In a hand-held pipette pump, this seal slides with the plunger and keeps 3 kPa of suction below it.

- Bore: 20.6 mm, parallel, polished plastic; stroke 84 mm.
- Plunger: a 20.2 mm disc, and below it a neck 12.8 mm across and 3 mm long, then a knob 15.2 mm across and 2.5 mm long with a bevelled end. Air from above passes round the disc to the neck.
- Room: no more than 12 mm below the disc.
- Friction alone holds the plunger against a pull of 1 N. Aim for about 4 N of drag when greased, so that the thumb's drive stays light.
- It goes on and comes off by hand, for cleaning.
- Steam at 121 °C; occasional wetting by samples.
- 100,000 a year.

Since air gets round the disc, a ring would also have to seal on the plunger. I make a closed cup with a 1.6 mm floor, so that only its outside has to seal.

Silicone of 60 Shore A bears the steam. The body is 20.2 mm across and clears the bore. Two lips, 4.2 mm apart, stand out to 21.3 mm, so the bore presses each in by 0.35 mm a side. They thin from 0.9 mm at the foot to 0.25 mm at the edge, which keeps the drag low. Room of 0.4 mm round the neck and knob lets the wall spring inward as well. The 4 N of drag is still to be tested.

The mouth is 13.6 mm and stretches by 12% to button over the knob. The cup is pressed in a mould that parts at its open end, so no flash lies on the lips.

The part in OpenSCAD (millimetres):

```openscad
// Piston seal.

$fn = 96;

HEAD_D = 20.2;
NECK_D = 12.8;
NECK_L = 3;
KNOB_D = 15.2;
KNOB_L = 2.5;
// together the lips press on the bore with about 25 N
LIP_D = 21.3;
LIP_W = 0.25;
LIP_FOOT = 0.9;
LIP_Z = [-1.2, -5.4];
SEAL_ROOM = 0.4;  // the room round the knob lets the wall spring
SEAL_FLOOR = 1.6;
SEAL_CONE = 1;

eps = 0.01;

wall = HEAD_D / 2;
neck = NECK_D / 2 + SEAL_ROOM;
pocket = KNOB_D / 2 + SEAL_ROOM;
depth = NECK_L + KNOB_L;

module body_profile() {
    polygon([
        [0, -depth - SEAL_CONE - SEAL_FLOOR],
        [wall, -depth - SEAL_FLOOR],
        [wall, 0],
        [neck, 0],
        [neck, -NECK_L],
        [pocket, -NECK_L],
        [pocket, -depth],
        [0, -depth - SEAL_CONE]
    ]);
}

// The foot reaches eps into the wall.
module lip_profile() {
    polygon([
        [-eps, -LIP_FOOT / 2],
        [0, -LIP_FOOT / 2],
        [LIP_D / 2 - wall, -LIP_W / 2],
        [LIP_D / 2 - wall, LIP_W / 2],
        [0, LIP_FOOT / 2],
        [-eps, LIP_FOOT / 2]
    ]);
}

module seal() {
    rotate_extrude()
        union() {
            body_profile();
            for (z = LIP_Z)
                translate([wall, z])
                    lip_profile();
        }
}

seal();
```
